The rear bearing of a camera turret's roll shaft, 32 mm outside and 7 wide, needs a holder that closes the motor housing. The housing is a tube 60 mm outside and 50.04 inside, with four M2.5 threads on a 55 mm circle in its end face, for the studs of four standoffs that clamp the holder and carry the turret's driver board; the bearing's rear face lies 5 mm behind that face, and the motor's leads must come out through a grommet for a 4.5 mm hole, 21.5 mm from the axis. In a hard landing the bearing carries about 640 N across the shaft, the rotor runs with less than 1 mm of air gap, and 200 holders are needed a year.

The narrow air gap makes concentricity the main demand. I turn the cap from 6061-T6, with the locating spigot and the bearing seat cut in one set-up.

The spigot is 50 mm across and 2.5 mm long, and enters the housing with 0.04 mm of play. A flange 60 mm across and 3 mm thick lies on the end face, with four holes of 2.7 mm for the standoffs' studs. Behind it a neck of 38 mm goes on round the bearing and leaves a wall of 3 mm, which bears the 640 N with ease.

The seat is bored 32.03 mm, for a bonded bearing, and ends at a shoulder of 29.5 mm that touches only the outer race. The lead hole fits between neck and spigot edge, clear of the neck by 0.25 mm.

The model, in FreeCAD:

```python
"""Roll cap. z runs to the rear from the spigot's front end; the housing's end face lies at z = 2.5."""

import math

import FreeCAD as App
import Part
from FreeCAD import Vector

CAP_PCD = 55
CAP_OUT = ((50, 0, 0.4), (50, 2.5), (60, 2.5, 0.3), (60, 5.5, 0.3), (38, 5.5), (38, 9.5, 0.5))
CAP_IN = ((32.03, 0, 0.4), (32.03, 7.5), (29.5, 7.5), (29.5, 9.5, 0.3))


def bolt_circle(d, count, start=45, z=0):
    angles = [math.radians(start + 360 * k / count) for k in range(count)]
    return [Vector(d / 2 * math.cos(a), d / 2 * math.sin(a), z) for a in angles]


def pegs(places, d, low, high):
    return [Part.makeCylinder(d / 2, high - low, at + Vector(0, 0, low)) for at in places]


def turned(outside, inside):
    """The half section (radius, z) of a turned piece."""
    rows = (*outside, *inside[::-1])
    corners = [Vector(row[0] / 2, 0, row[1]) for row in rows]
    points = []
    for k, row in enumerate(rows):
        corner = corners[k]
        if len(row) == 3:  # chamfered corner
            for neighbour in (corners[k - 1], corners[(k + 1) % len(corners)]):
                points.append(corner + (neighbour - corner).normalize() * row[2])
        else:
            points.append(corner)
    return Part.Face(Part.makePolygon(points + points[:1]))


def spun(outside, inside):
    return turned(outside, inside).revolve(Vector(0, 0, 0), Vector(0, 0, 1), 360)


CAP_LEAD, CAP_LEAD_D = Vector(0, 21.5, 0), 4.5  # the motor's wires

cap = spun(CAP_OUT, CAP_IN)
cap = cap.cut(pegs(bolt_circle(CAP_PCD, 4), 2.7, -1, 7))
cap = cap.cut(pegs([CAP_LEAD], CAP_LEAD_D, -1, 7))

result = cap
Part.show(result)
```
